Job: the sliding finger of a small air gripper, which carries the customer's jaw. Datum: axis of its drive pin, z 0 at the rails' seats, +X outboard.

**Guide.** Rails face it at y = ±6.4, their tops at z 6.5. Six crossed rollers a side, Ø2 × 1.9, centred at y = ±6.15, z 2.9, bear at 45° and roll 2 mm as the finger moves 4. They are pushed in from the end.

**Pin.** Ø3.515, pressed in from below through to the jaw seat, with a Ø4.2 collar seating at z 0.2. Its Ø3.47 head stands 2 above the jaw seat and locates the jaw.

**Jaw.** Flat 8 wide at z 8.5; M3 thread at x 6, 6 deep.

**End plates.** Two M1.6 screws at each end, y = ±3, z 4.6, entering 2.2.

Load: 38 N along X, 20 mm above the jaw seat. Room: x from -6 to 12. Greased, 180 cycles a minute. 4,000 a year.

Rollers run straight on the finger, so it needs a hard raceway and the same steel throughout: stainless 420, milled from square bar, tapped, hardened, and ground on jaw seat, pin seat and both tracks.

The length comes from the rollers. Six take 12 mm and roll 2, so 14 mm is the least; I make it 14.8, from x -4.9 to 9.9. The sides are 11.8 apart, which puts the rollers midway between finger and rail. Each side has a 90° V, 1.16 deep, with a relief slot for the grinding wheel. A cone at each end of the V leads the rollers in.

Above z 6.2 the finger narrows to the 8 mm jaw seat, which stands 2 mm over the rails. The pin's hole goes right through at Ø3.5, so the pin is 0.015 tight and one bore places both jaw and drive. About 2.4 mm of steel remains between that bore and the relief slots.

The part in CadQuery (millimetres):

```python
"""Finger. Its origin lies on the pin's axis, at the level of the rail seats."""

from math import radians, sqrt, tan
import cadquery as cq

PITCH = {1.6: 0.35, 2.5: 0.45, 3: 0.5}  # ISO metric coarse
DRILL_POINT = 140
EDGE = 0.2  # broken edge
LEAD = 0.3  # lead-in chamfer
MOUNT_D = 3  # the jaw's thread
MOUNT_DEPTH = 6
RAIL_Y = 6.4  # inner face from the axis
TRACK_Z = 2.9  # roller track above the rail seat
VEE_RELIEF_W, VEE_RELIEF_DEPTH = 0.8, 1.7
ROLLER_D = 2
TRACK_MOUTH = ROLLER_D + 2 * LEAD  # lead-in of the fingers' raceways, under the end plates
FINGER_L, FINGER_W = 14.8, 11.8
FINGER_INNER = -4.9
FINGER_OUTER = FINGER_INNER + FINGER_L
FINGER_UNDER, FINGER_SHOULDER = 0.2, 6.2
PAD_W, PAD_Z, PAD_CHAMFER, PAD_ROOT = 8, 8.5, 0.5, 0.2
JAW_THREAD_X = 6
PLATE_SCREW_D = 1.6
PLATE_SCREW_Y, PLATE_SCREW_Z = 3, 4.6
PLATE_HOLE = 2.1
PLATE_TAP = 3
TRACK_Y = (RAIL_Y + FINGER_W / 2) / 2
VEE_DEPTH = ROLLER_D / sqrt(2) - (RAIL_Y - TRACK_Y)  # of the 90 degree grooves in rail and finger
PIN_HEAD_D = 3.5


def end_plane(x, z):
    """A plane that looks outward from the finger's end at this x, with its x level."""
    return cq.Plane(origin=(x, 0, z), xDir=(0, 1, 0), normal=(1 if x > 0 else -1, 0, 0))


def point_length(diameter):
    return diameter / 2 / tan(radians(DRILL_POINT / 2))


def tap_drill(size, depth):
    """Diameter and full depth of the drilled hole under a blind thread."""
    return size - PITCH[size], depth + 2 * PITCH[size]


def mouth(size):
    """Diameter of the chamfer on a thread."""
    return size + 0.6 * PITCH[size]


def drilled_hole(*steps, mouth_d):
    """A hole down from the origin: (diameter, depth) steps, a 90 degree mouth and the drill's point."""
    first, (last, depth) = steps[0][0], steps[-1]
    points = [(0, 0), (mouth_d / 2, 0)]
    z = (first - mouth_d) / 2
    for diameter, to in steps:
        points += [(diameter / 2, z), (diameter / 2, -to)]
        z = -to
    points.append((0, -depth - point_length(last)))
    return cq.Workplane("XZ").polyline(points).close().revolve(360, (0, 0), (0, 1)).val()


def tapped_hole(size, depth, mouth_d):
    return drilled_hole((size, depth), tap_drill(size, depth), mouth_d=mouth_d)


def place(tool, plane, points=((0, 0),)):
    """Copies of the tool at these points of the plane."""
    return cq.Workplane(plane).pushPoints(list(points)).eachpoint(lambda loc: tool.moved(loc), True)


def vee_groove(face, way):
    """A raceway with its relief slot, in a face at this y; way points into the metal."""
    half, root = VEE_RELIEF_W / 2, VEE_DEPTH - VEE_RELIEF_W / 2
    side = [(0, VEE_DEPTH), (root, half), (VEE_RELIEF_DEPTH, half)]
    points = side + [(depth, -z) for depth, z in reversed(side)]
    return (
        cq.Workplane("YZ")
        .polyline([(face + way * depth, TRACK_Z + z) for depth, z in points])
        .close()
        .extrude(FINGER_L, both=True)
    )


base = cq.Workplane("XY", origin=(FINGER_INNER, 0, FINGER_UNDER))
pad = base.box(FINGER_L, PAD_W, PAD_Z - FINGER_UNDER, centered=(False, True, False))
finger = (
    base.box(FINGER_L, FINGER_W, FINGER_SHOULDER - FINGER_UNDER, centered=(False, True, False))
    .union(pad)
    .edges("|X")
    .filter(lambda e: abs(e.Center().z - FINGER_SHOULDER) < 0.01 and abs(abs(e.Center().y) - PAD_W / 2) < 0.01)
    .fillet(PAD_ROOT)
    .faces(">Z")
    .edges("|X")
    .chamfer(PAD_CHAMFER)
    .faces(">Z")
    .edges("|Y")
    .chamfer(EDGE)
)

# Raceways, with a lead-in at each end
for side in (1, -1):
    finger = finger.cut(vee_groove(side * FINGER_W / 2, -side))
lead_in = cq.Solid.makeCone(0, TRACK_MOUTH / 2, TRACK_MOUTH / 2, pnt=cq.Vector(0, 0, -TRACK_MOUTH / 2))
for x in (FINGER_OUTER, FINGER_INNER):
    finger = finger.cut(place(lead_in, end_plane(x, TRACK_Z), [(-TRACK_Y, 0), (TRACK_Y, 0)]))

# Seat of the pin, and the jaw's thread
pin_seat = drilled_hole((PIN_HEAD_D, PAD_Z), mouth_d=PIN_HEAD_D + 2 * EDGE)
finger = finger.cut(place(pin_seat, cq.Plane((0, 0, FINGER_UNDER), (1, 0, 0), (0, 0, -1))))
jaw_thread = tapped_hole(MOUNT_D, MOUNT_DEPTH, mouth(MOUNT_D))
finger = finger.cut(place(jaw_thread, cq.Plane((JAW_THREAD_X, 0, PAD_Z), (1, 0, 0), (0, 0, 1))))

# Threads for the end plates
plate_thread = tapped_hole(PLATE_SCREW_D, PLATE_TAP, PLATE_HOLE)
for x in (FINGER_OUTER, FINGER_INNER):
    finger = finger.cut(
        place(plate_thread, end_plane(x, PLATE_SCREW_Z), [(-PLATE_SCREW_Y, 0), (PLATE_SCREW_Y, 0)])
    )

result = finger
```
